On a drone's landing gear this fitting ties a 20 mm leg, which leans 20° from upright with its foot outward, to two level 16 mm brace tubes; 300 are needed a year. Taking the point on the leg's axis at brace height as datum, one brace runs fore and aft, square to the leg, and ends 12 mm from that point; the other runs across the aircraft, passes 19 mm from the leg's axis on the opposite side, and ends 12 mm outboard of that point. The leg has a fore-and-aft hole for an M3 bolt 19 mm higher up. In a hard landing the cross tube is pulled with up to 1.7 kN, and the gear stands in mud and spray.

Three tubes in three directions, one of them 20° off square, make a shape that suits powder printing. A mould with three sets of cores would not pay for 300 pieces.

A 39 mm collar slides along the leg. On one side a socket takes the last 20 mm of the fore-and-aft brace. On the other, a 30 mm long open eye lets the cross tube be pushed through after both sides of the gear are standing. All bores are 0.4 mm over the tubes, with chamfered mouths where a tube enters (the collar's upper mouth is plain), and both braces are glued in. The pull of 1.7 kN on the eye's bond of about 1,500 mm² is 1.1 MPa.

The bolt has flat-ended bosses above both braces and keeps the collar from sliding on the leg.

The weak point is the bridge between collar and eye, since the pull acts 19 mm beside the leg. I estimate it close to the strength of PA12, so a drop test has to prove it.

The part in OpenSCAD (millimetres):

```openscad
// Brace corner right. The origin is the point on the leg's axis at brace height;
// z runs up along the leaning leg, x points outboard and y toward the cross tube.

$fn = 96;
eps = 0.01;

LEG_SPLAY = 20;
CLEAR = 3.4;                // M3
LEAD_IN = 0.5;              // on bores
LEG_D = 20;
BRACE_D = 16;
FITTING_D = 25;
BRACE_FITTING_D = 21;
BOND = 0.4;
CROSS_Y = 19;
BRACE_END = 12;
CORNER_BOLT = 19;
BOLT_PADS = FITTING_D + 0.4;

LEG_LOW = -14;
BRACE_LENGTH = 32;
CROSS_LENGTH = 30;

// A chamfer at the mouth of a bore.
module lead_in(d) {
    translate([0, 0, -eps])
        cylinder(h = 2 * LEAD_IN + eps, r1 = d / 2 + LEAD_IN + eps, r2 = d / 2 - LEAD_IN);
}

// z runs out along the brace
module along_brace() {
    rotate([90, 0, 0]) children();
}

// z runs outboard along the cross tube, square to the upright
module along_cross() {
    translate([0, CROSS_Y, 0]) rotate([0, 90 + LEG_SPLAY, 0]) children();
}

module along_bolt() {
    translate([0, 0, CORNER_BOLT]) rotate([90, 0, 0]) children();
}

difference() {
    union() {
        translate([0, 0, LEG_LOW])
            cylinder(h = CORNER_BOLT + 20, d = FITTING_D);
        along_brace()
            cylinder(h = BRACE_LENGTH, d = BRACE_FITTING_D);
        along_cross()
            translate([0, 0, BRACE_END - CROSS_LENGTH])
                cylinder(h = CROSS_LENGTH, d = BRACE_FITTING_D);
        along_bolt()
            cylinder(h = BOLT_PADS, d = 8, center = true);
    }

    along_bolt()
        cylinder(h = BOLT_PADS + 2 * eps, d = CLEAR, center = true);

    // leg
    translate([0, 0, -20])
        cylinder(h = 50, d = LEG_D + BOND);
    translate([0, 0, LEG_LOW])
        lead_in(LEG_D + BOND);

    // brace
    along_brace() {
        translate([0, 0, BRACE_END])
            cylinder(h = 30, d = BRACE_D + BOND);
        translate([0, 0, BRACE_LENGTH])
            mirror([0, 0, 1]) lead_in(BRACE_D + BOND);
    }

    // cross tube
    along_cross() {
        translate([0, 0, -30])
            cylinder(h = 50, d = BRACE_D + BOND);
        translate([0, 0, BRACE_END])
            mirror([0, 0, 1]) lead_in(BRACE_D + BOND);
        translate([0, 0, BRACE_END - CROSS_LENGTH])
            lead_in(BRACE_D + BOND);
    }
}
```
